Please design the compound gear that drives the output wheel of a micro steering servo. Measure from its underside on its axis, z up; mm.

It turns on a fixed 1.5 hardened pin. It rests on another gear's end face, which reaches 1.66 from the axis, and a cover boss at z 6.5 limits its lift.

- Driven by 8 teeth, module 0.3, 20°, shift +0.35, tips 3.18 across, centres 6.4, from z −0.25 to 2.85. Reduction 4.25 : 1.
- Drives 20 teeth, module 0.5, shift +0.12, tips 10.9 across, centres 7.4, from z 2.95 to 6.25. Reduction 20 : 9.

The case walls are 5.66 from the axis. Stall torque is 0.125 N·m; it runs at about 220 rpm, reversing, in grease. Play here shows at the steering, so keep it small. Quantity: 200,000 a year.

The two ratios fix the teeth: a 34-tooth wheel of module 0.3 below a 9-tooth pinion of module 0.5. At stall the wheel carries 0.125 N·m / 4.79 mm = 26 N and the pinion 0.125 N·m / 2.11 mm = 59 N. I therefore choose PA6-GF30, moulded in wire-eroded tooth inserts.

The wheel's face is 2.7 mm wide and its tips are 10.74 mm across, which leaves 0.29 mm to the walls. The pinion runs up to z 6.35, so it covers the whole face of the output wheel and leaves 0.15 mm of end float.

A solid wheel 2.7 mm thick would sink and pull the teeth out of round. A groove 1.2 mm deep in the underside cores it to a 1.5 mm web. A shallower step, 0.35 mm deep, hides the gate. It starts 1.7 mm out, beyond the resting face.

The bore is 1.53 mm. Its 0.03 mm of play is enough for grease and adds little slack at the steering.

The model, in FreeCAD:

```python
"""Third gear."""

import FreeCAD as App
import Part
from FreeCAD import Vector
from math import acos, cos, pi, radians, sin, tan

LEAD_IN = 0.15  # at the mouths of small holes


class Stage:
    def __init__(self, module, pinion, wheel, centres, shifts, addenda, backlash):
        self.module = module
        self.pinion = pinion
        self.wheel = wheel
        self.centres = centres
        self.shifts = shifts
        self.addenda = addenda
        self.backlash = backlash


STAGES = [
    Stage(0.3, 8, 34, 6.4, (0.35, 0.0), (0.95, 0.9), 0.03),
    Stage(0.5, 9, 20, 7.4, (0.2, 0.12), (1.05, 0.78), 0.03),
]
PRESSURE_ANGLE, TIP_CLEARANCE, ROOT_ROUND = 20, 0.25, 0.45  # clearance and height of the round root in modules
CENTRE_PIN_D = 1.5
RUNNING_PLAY = 0.03
WHEEL_GAP = 0.25
GATE_RECESS = 0.35
SECOND_FACE = 1.5
THIRD_FACE = 2.7
OUTPUT_FACE = 3.3
SECOND_Z = 19.85
THIRD_Z = SECOND_Z + SECOND_FACE + WHEEL_GAP
OUTPUT_Z = THIRD_Z + THIRD_FACE + WHEEL_GAP
THIRD_TOP = OUTPUT_Z + OUTPUT_FACE + 0.1
THIRD_GROOVES = [(1.7, 3.3, GATE_RECESS), (2.8, 3.9, 1.2)]


def tip_radius(mesh, member):
    return mesh.module * ((mesh.pinion, mesh.wheel)[member] / 2 + mesh.shifts[member] + mesh.addenda[member])


def tooth_plan(mesh, member, z, phase=0.0):
    """Involute teeth with round roots, of the pinion (0) or the wheel (1); one points along +x, or phase pitches further round."""
    module, teeth, shift = mesh.module, (mesh.pinion, mesh.wheel)[member], mesh.shifts[member]
    pitch_r, alpha, step = module * teeth / 2, radians(PRESSURE_ANGLE), 2 * pi / teeth
    base_r, tip_r = pitch_r * cos(alpha), tip_radius(mesh, member)
    root_r = mesh.centres - tip_radius(mesh, 1 - member) - TIP_CLEARANCE * module
    foot_r = root_r + ROOT_ROUND * module
    start_r = max(base_r, foot_r)
    thickness = module * (pi / 2 + 2 * shift * tan(alpha)) - mesh.backlash / 2

    def half(r):
        roll = acos(min(base_r / r, 1))
        return thickness / (2 * pitch_r) + tan(alpha) - alpha - tan(roll) + roll

    def polar(radius, angle):
        return Vector(radius * cos(angle), radius * sin(angle), z)

    radii = [start_r + (tip_r - start_r) * (k / 4) ** 1.5 for k in range(5)]
    edges = []
    for k in range(teeth):
        turn = (k + phase) * step
        rising = [polar(r, turn - half(r)) for r in radii]
        falling = [polar(r, turn + half(r)) for r in reversed(radii)]
        foot_in = polar(foot_r, turn - half(foot_r))
        foot_out = polar(foot_r, turn + half(foot_r))
        next_foot = polar(foot_r, turn + step - half(foot_r))

        if start_r > foot_r:
            edges.append(Part.LineSegment(foot_in, rising[0]).toShape())
        flank = Part.BSplineCurve()
        flank.interpolate(rising)
        edges.append(flank.toShape())
        edges.append(Part.LineSegment(rising[-1], falling[0]).toShape())
        flank = Part.BSplineCurve()
        flank.interpolate(falling)
        edges.append(flank.toShape())
        if start_r > foot_r:
            edges.append(Part.LineSegment(falling[-1], foot_out).toShape())
        edges.append(Part.Arc(foot_out, polar(root_r, turn + step / 2), next_foot).toShape())
    return Part.Face(Part.Wire(edges))


def wheel_plan(mesh, z):
    """A wheel turned to mesh with its pinion, which stands on the -x side."""
    return tooth_plan(mesh, 1, z, 0.5 + mesh.wheel / 2)


def groove_ring(inner, outer, depth):
    """A ring in a wheel's underside, which cores it out or hides its gate."""
    lean = depth * tan(radians(5))
    ring = Part.makeCone(outer, outer - lean, depth).cut(Part.makeCone(inner, inner + lean, depth))
    ring = ring.Solids[0]
    return ring.makeFillet(0.2, [e for e in ring.Edges if e.CenterOfMass.z > 0.9 * depth])


def compound_gear(wheel_mesh, pinion_mesh, face, height, bore, grooves):
    """The wheel of one stage under the pinion of the next, running free on a pin. It stands on its underside."""
    bore_r = bore / 2
    wheel = wheel_plan(wheel_mesh, 0).extrude(Vector(0, 0, face))
    pinion = tooth_plan(pinion_mesh, 0, face).extrude(Vector(0, 0, height - face))
    gear = wheel.fuse(pinion).removeSplitter()
    gear = gear.cut(Part.makeCylinder(bore_r, height))
    gear = gear.cut(Part.makeCone(bore_r + LEAD_IN, bore_r, LEAD_IN))
    for groove in grooves:
        gear = gear.cut(groove_ring(*groove))
    return gear


result = compound_gear(STAGES[0], STAGES[1], THIRD_FACE, THIRD_TOP - THIRD_Z, CENTRE_PIN_D + RUNNING_PLAY, THIRD_GROOVES)
Part.show(result)
```
